- Collects the air from a robot vacuum's fan, leads it into the exhaust chamber, and carries the fan motor.
- Datum: fan axis on the flat base plate; x sideways, y rearward, z up.
- Impeller: 58.6 diameter over its rim, z 0.6 to 8.1, 14,000 rpm.
- Motor: above, 24.4 diameter, 56 g, face at z 12.8, two M2 holes 17 apart along y, 6.4 pilot. A 1 mm rubber pad goes under it.
- Exhaust chamber: its front wall, y 16 to 17.8, is open from x −35.4 to 41.2. This piece must fill that opening.
- Upper chamber wall comes down to z 12.4.
- Screw posts: (−42, −18), (44, −22), (−29, 31).
- About 500 Pa; low noise. One per robot, 100,000 a year.

Air leaves the impeller all round, so the channel must grow toward the outlet. The wall starts at 31 mm radius, 1.7 mm off the impeller's rim, and opens to 39 mm. The outlet is 22 mm wide and 10.4 mm high.

It is an open-bottomed ABS moulding with 1.8 mm walls and a 1.6 mm roof. The outlet's end leans back by 3°, so the core that forms the channel can run out there and shut against the cavity without a slide.

The roof's top is at z 12.0, 0.4 mm under the chamber wall. Two small posts raise the motor by another 0.8 mm. They squeeze the 1 mm pad by a fifth, so it damps while the screws still pull onto something solid. A short fin from x −35 to −28 fills the rest of the chamber's opening. Three ears, 3.4 mm thick, take the screws.

The part in build123d (millimetres):

```python
"""Scroll. The fan axis is at x 0, y 0; z 0 lies 10.6 below the base plate's top, so every height here is 10.6 more than in the brief."""

from functools import cache
from math import acos, atan2, cos, degrees, hypot, radians, sin, tan
from build123d import *

THIN = 1.6
DRAFT = 0.6
SHUT_OFF = 3
ROOT_R = 0.8
CLEAR_S = 2.5
MOTOR_HOLES = 17
FAN_Y = 92
FAN_Z = 10.6
SCROLL_Z = 21
FAN_FACE = SCROLL_Z + THIN + 0.8
VOLUTE, OUTLET_X, OUTLET_Y = (31, 39), 17, 33
DUCT_Y = (108, 109.8)
DUCT_GAP = (-35.4, 41.2)
FAN_EARS = [(-42, -18), (44, -22), (-29, 31)]
ADD = Mode.ADD
CUT = Mode.SUBTRACT
FAR = 170


def polar(r, angle):
    return r * cos(radians(angle)), r * sin(radians(angle))


def outline(*corners, r=0):
    """A closed sketch through corners (x, y) or (x, y, fillet radius)."""
    with BuildSketch() as sketch:
        Polygon(*[corner[:2] for corner in corners], align=None)
        for corner in corners:
            if radius := corner[2] if len(corner) > 2 else r:
                fillet(sketch.vertices().sort_by_distance(corner[:2])[0], radius)
    return sketch.sketch


def rect(x0, x1, y0, y1, r=0):
    return outline((x0, y0), (x1, y0), (x1, y1), (x0, y1), r=r)


def link(a, b, ra, rb):
    """Two circles and the tangents between them."""
    line = degrees(atan2(b[1] - a[1], b[0] - a[0]))
    spread = degrees(acos((ra - rb) / hypot(b[0] - a[0], b[1] - a[1])))
    near = [Vector(a) + polar(ra, line + turn) for turn in (spread, 180, -spread)]
    far = [Vector(b) + polar(rb, line + turn) for turn in (-spread, 0, spread)]
    with BuildSketch() as sketch:
        with BuildLine():
            ThreePointArc(*near)
            Line(near[2], far[0])
            ThreePointArc(*far)
            Line(far[2], near[0])
        make_face()
    return sketch.sketch


def pad(sketch, z0, z1, mode=ADD, draft=DRAFT, corner=0):
    """Extrudes a sketch that lies at z0; draft narrows it toward z1, where corner rounds its edges."""
    root = Plane((0, 0, z0), z_dir=(0, 0, z1 - z0))
    solids = [Solid.extrude(Pos(Z=z0) * face, (0, 0, z1 - z0)) for face in sketch.faces()]
    solids = [solid.draft(solid.faces().sort_by(Axis.Z)[1:-1], root, draft) if draft else solid for solid in solids]
    add([solid.fillet(corner, solid.faces().sort_by(Axis.Z, reverse=z1 < z0)[-1].edges()) if corner else solid for solid in solids], mode=mode)


def turned(*profile, mode=ADD):
    """Revolves a profile (radius, z) about z."""
    add(revolve(Plane.XZ * outline(*profile), Axis.Z, mode=Mode.PRIVATE), mode=mode)


def boss(d, z0, z1, mode=ADD, draft=DRAFT, corner=0):
    """A round boss or hole of diameter d at z0; draft narrows it toward z1, where corner rounds its edge."""
    turned((0, z0), (d / 2, z0), (d / 2 - abs(z1 - z0) * tan(radians(draft)), z1, corner), (0, z1), mode=mode)


def rod(d, z0, z1, mode=ADD):
    boss(d, z0, z1, mode, draft=0)


def bore(d, z0, z1):
    rod(d, z0, z1, CUT)


def level(z):
    """The edges of the piece so far that lie flat at this height."""
    return edges().filter_by(Plane.XY).filter_by_position(Axis.Z, z - 0.01, z + 0.01)


def volute(grow, start, end):
    """The scroll opens out counter-clockwise, from its tongue to the outlet."""
    points = [polar(VOLUTE[0] + grow + (VOLUTE[1] - VOLUTE[0]) * (angle - 60) / 300, angle) for angle in (start, 110, 160, 210, 260, 310, 360)]
    with BuildSketch() as sketch:
        with BuildLine():
            for k in (0, 2, 4):
                ThreePointArc(*points[k:k + 3])
            Polyline(points[6], (points[6][0], end), (OUTLET_X - grow, end), (OUTLET_X - grow, points[0][1] + 2), points[0])
        make_face()
    return sketch.sketch


def fan_ears(z0, z1):
    for ear in FAN_EARS:
        pad(link(ear, (0.7 * ear[0], 0.7 * ear[1]), 3.2, 6), z0, z1)
        with Locations(ear):
            bore(CLEAR_S, z0, z1)


def lean_outlet():
    """The outlet's end leans back, for the core shuts there."""
    pad(rect(OUTLET_X - 3, FAR, OUTLET_Y, FAR), FAN_Z, SCROLL_Z + THIN, CUT, -SHUT_OFF)


@cache
def scroll_room():
    with BuildPart() as part:
        pad(volute(0, 58, OUTLET_Y + 2), FAN_Z, SCROLL_Z)
        fillet(level(SCROLL_Z).sort_by(Axis.Y)[:-1], ROOT_R)
        lean_outlet()
    return part.part


@cache
def make_scroll():
    with BuildPart() as part:
        pad(volute(1.8, 64, OUTLET_Y + 1), FAN_Z, SCROLL_Z + THIN)
        lean_outlet()
        fan_ears(FAN_Z, FAN_Z + 3.4)
        pad(rect(DUCT_GAP[0] + 0.4, -28, DUCT_Y[0] - FAN_Y, DUCT_Y[1] - FAN_Y), FAN_Z, SCROLL_Z + THIN)  # closes the exhaust chamber's front
        add(scroll_room(), mode=CUT)
        bore(6.6, SCROLL_Z, SCROLL_Z + THIN)
        with Locations((0, MOTOR_HOLES / 2), (0, -MOTOR_HOLES / 2)):  # the motor is drawn down onto these, and squeezes its pad by a fifth
            rod(4.6, SCROLL_Z + THIN, FAN_FACE)
            bore(2.2, SCROLL_Z, FAN_FACE)
    return part.part


result = make_scroll()
```
